Stations are behind the mounting face of the servo motor this shaft belongs to. The output end is 19 h6 with its tip at −55, a 6 x 6 x 40 key flush with the tip, 21.5 mm over key and shaft, and an M6 thread 22 deep; it steps to 20 mm at −7. Seal lips run on 20 mm between −2 and 4. A 20 mm bore bearing sits from 7 to 21 and must hold the shaft both ways. Two end rings and the rotor core, 24 mm bore, occupy 35 to 110; the core has a tongue 3.9 mm wide reaching in to radius 10.8, and is fitted from the rear. A 17 mm bore bearing sits from 126 to 138. The encoder's 8 H7 hollow shaft starts at 145.5 and is bored 22 mm deep, with M3 set screws at 149.5, one in line with the tongue and one at 90°. Loads: 630 N across at −35, 315 N inward, 12 N m. Make 20,000 a year.

Everything fits on in steps, so it is C45 bar turned in two chuckings, with the seats ground on centres. Both ends have a 60° centre for this. At the tip it is the mouth of the M6 hole, 9.6 mm across at the face and narrowing to 6.4 mm, because a plain 90° chamfer 0.5 mm deep would give a grinding centre no true seat. It leaves 1.2 mm to the keyway's floor. A centre's point is wider than the thread's 5 mm core until 4 mm down, so a 6.4 mm relief keeps the thread clear of it to 5 mm; the thread runs from there to its full depth of 22 mm. The surface under the seal lips needs hardening against wear.

A 27 mm collar from 21 to 35 is the shoulder for the front bearing on one side and the rotor on the other. A circlip groove, 19 mm across, holds the bearing's front and takes the 315 N. The worst bending is in the 19.4 mm relief under that bearing's rear end: the rear bearing's 262 N × 113 mm over 717 mm³ gives 41 MPa, low enough for a sharp groove in C45.

The core seat is 24.03 mm, a press fit. Its 4 mm slot, 1.6 mm deep, runs on through the 22 mm neck, because the tongue reaches 0.2 mm below the neck's surface and has to pass it.

Keyway, core slot and first encoder flat face the same way and are milled in one set-up. The two flats are 0.5 mm deep and clock the encoder to the rotor. Reliefs at the ground shoulders let the wheel run out.

CAD program (CadQuery, mm):

```python
"""Shaft."""

from math import hypot, radians, tan
import cadquery as cq

THREADS = {3: (0.5, 3.4), 4: (0.7, 4.5), 5: (0.8, 5.5), 6: (1.0, 6.6)}
TAP_RUN_OUT = 2.5
DRILL_POINT = 140
LEAD_IN = 0.5
PILOT_H = 5
FRONT_BEARING, FRONT_BEARING_AT = (20, 47, 14, 28.6), 7  # 6204: bore, outside, width, inner ring
REAR_BEARING, REAR_BEARING_AT = (17, 40, 12, 24.4), 126  # 6203
STACK_AT = 40
SHEET = 0.5
SHEETS = 130
STACK_L = SHEET * SHEETS
STACK_END = STACK_AT + STACK_L
CORE_BORE = 24
CORE_FIT = 0.03
TONGUE_W = 4
CORE_SLOT_DEPTH = 1.6
BALANCE_T = 5
SHAFT_D, SHAFT_OUT, TIP_R, STEP_H = 19, 55, 1, 2
KEY_W = 6
KEY_L = 40
OVER_KEY = 21.5
KEYWAY_W = KEY_W - 0.03  # P9: the key is a press fit
END_M, END_THREAD = 6, 22
END_CENTRE_D, END_RELIEF_D, END_RELIEF = 9.6, 6.4, 5  # 60 degree centre in the thread's mouth; the relief keeps its point off the thread
CENTRE_DEPTH = 2.5  # 60 degree centre for turning and grinding
JOURNAL_FIT = 0.01  # the middle of k6 under the inner rings
COLLAR_D, REAR_NECK_D, STUB_D, STUB_END = 27, 22, 8, 165
STUB_PLAY = 0.01  # the middle of g6 in the encoder's 8 H7 bore
FLAT_L, FLAT_DEPTH, FLAT_R = 5, 0.5, 2.5  # under the encoder's set screws; the second runs out in a radius
CLIP_GROOVE_D = 19
CLIP_GROOVE_W = 1.3
UNDERCUT_W, UNDERCUT = 2, 0.3  # grinding reliefs
SET_SCREW_AT = 149.5


def lean(height, angle):
    return abs(height) * tan(radians(angle))


def turned(points):
    """A section of (radius, z) points, revolved about z."""
    return cq.Workplane("XZ").polyline(points).close().revolve(360, (0, 0, 0), (0, 1, 0))


def tapped_centre(d, depth, at, run_out=TAP_RUN_OUT):
    """A blind thread going up from z = at, with its drilled run-out, relief and centre."""
    pitch = THREADS[d][0]
    core, drilled = (d - pitch) / 2, depth + run_out * pitch
    point = drilled + core / tan(radians(DRILL_POINT / 2))
    centre = (END_CENTRE_D - END_RELIEF_D) / 2 / tan(radians(30))
    section = [(0, 0), (END_CENTRE_D / 2, 0), (END_RELIEF_D / 2, centre), (END_RELIEF_D / 2, END_RELIEF),
               (d / 2, END_RELIEF), (d / 2, depth), (core, depth), (core, drilled), (0, point)]
    return turned([(r, at + z) for r, z in section])


RETAINER_AT = FRONT_BEARING_AT + FRONT_BEARING[2]
CORE_SEAT_AT, CORE_SEAT_END = STACK_AT - BALANCE_T, STACK_END + BALANCE_T
REAR_JOURNAL_END = REAR_BEARING_AT + REAR_BEARING[2] + 1
FRONT_JOURNAL_D, REAR_JOURNAL_D = FRONT_BEARING[0] + JOURNAL_FIT, REAR_BEARING[0] + JOURNAL_FIT
CORE_SEAT_D, STUB_SEAT_D, STEP_AT = CORE_BORE + CORE_FIT, STUB_D - STUB_PLAY, -PILOT_H - STEP_H
KEY_AT, KEY_FLOOR = KEY_L / 2 - SHAFT_OUT, OVER_KEY - SHAFT_D / 2 - KEY_W
KEYWAY_FROM, KEYWAY_TO = -SHAFT_OUT - KEY_W / 2, KEY_AT + (KEY_L - KEY_W) / 2  # the centres of its ends: it runs out at the tip
CORE_SLOT_FROM, CORE_SLOT_TO = STACK_AT - 1, REAR_BEARING_AT  # it runs out through the neck, and guides the rotor core to its press fit
FLAT_AT = STUB_SEAT_D / 2 - FLAT_DEPTH
SHAFT_STEPS = [(SHAFT_D, STEP_AT), (FRONT_JOURNAL_D, RETAINER_AT), (COLLAR_D, CORE_SEAT_AT), (CORE_SEAT_D, CORE_SEAT_END),
               (REAR_NECK_D, REAR_BEARING_AT), (REAR_JOURNAL_D, REAR_JOURNAL_END), (STUB_SEAT_D, STUB_END)]
SHAFT_GROOVES = [(CLIP_GROOVE_D, FRONT_BEARING_AT - CLIP_GROOVE_W, FRONT_BEARING_AT),
                 (FRONT_BEARING[0] - 2 * UNDERCUT, RETAINER_AT - UNDERCUT_W, RETAINER_AT),
                 (CORE_BORE - 2 * UNDERCUT, CORE_SEAT_AT, CORE_SEAT_AT + CLIP_GROOVE_W),
                 (REAR_BEARING[0] - 2 * UNDERCUT, REAR_BEARING_AT, REAR_BEARING_AT + UNDERCUT_W)]


def shaft_profile(steps):
    """(radius, station) from tip to stub, with a lead-in on each step."""
    points = [(steps[0][0] / 2, -SHAFT_OUT)]
    for (d, end), (following, _) in zip(steps, steps[1:] + [(0, 0)]):
        if following > d:
            points += [(d / 2, end), (following / 2 - LEAD_IN, end), (following / 2, end + LEAD_IN)]
        else:
            points += [(d / 2, end - LEAD_IN), (d / 2 - LEAD_IN, end), (following / 2, end)]
    return [p for k, p in enumerate(points) if k == 0 or hypot(p[0] - points[k - 1][0], p[1] - points[k - 1][1]) > 0.02]


shaft = turned([(0, -SHAFT_OUT), *shaft_profile(SHAFT_STEPS)]).faces("<Z").edges().fillet(TIP_R)
for floor, start, end in SHAFT_GROOVES:
    shaft = shaft.cut(turned([(floor / 2, start), (COLLAR_D, start), (COLLAR_D, end), (floor / 2, end)]))

keyway = (
    cq.Workplane("YZ")
    .workplane(offset=KEY_FLOOR)
    .center(0, (KEYWAY_FROM + KEYWAY_TO) / 2)
    .slot2D(KEYWAY_TO - KEYWAY_FROM + KEYWAY_W, KEYWAY_W, 90)
    .extrude(KEY_W)
)
# The slot that clocks the laminations
core_slot = (
    cq.Workplane("YZ")
    .workplane(offset=CORE_BORE / 2 - CORE_SLOT_DEPTH)
    .center(0, (CORE_SLOT_FROM + CORE_SLOT_TO) / 2)
    .slot2D(CORE_SLOT_TO - CORE_SLOT_FROM + TONGUE_W, TONGUE_W, 90)
    .extrude(KEY_W)
)
# The flats that clock the encoder to the rotor's poles
flat = (
    cq.Workplane("YZ")
    .workplane(offset=FLAT_AT)
    .center(0, SET_SCREW_AT)
    .rect(STUB_D, FLAT_L)
    .extrude(2 * FLAT_DEPTH)
)
round_flat = (
    cq.Workplane("YZ")
    .center(FLAT_AT + FLAT_R, SET_SCREW_AT)
    .slot2D(FLAT_L + 2 * FLAT_R, 2 * FLAT_R, 90)
    .extrude(STUB_D, both=True)
)
shaft = shaft.cut(keyway).cut(core_slot).cut(flat).cut(round_flat)

shaft = shaft.cut(tapped_centre(END_M, END_THREAD, -SHAFT_OUT))
shaft = shaft.cut(turned([(0, STUB_END - CENTRE_DEPTH), (lean(CENTRE_DEPTH, 30), STUB_END), (0, STUB_END)]))

result = shaft
```
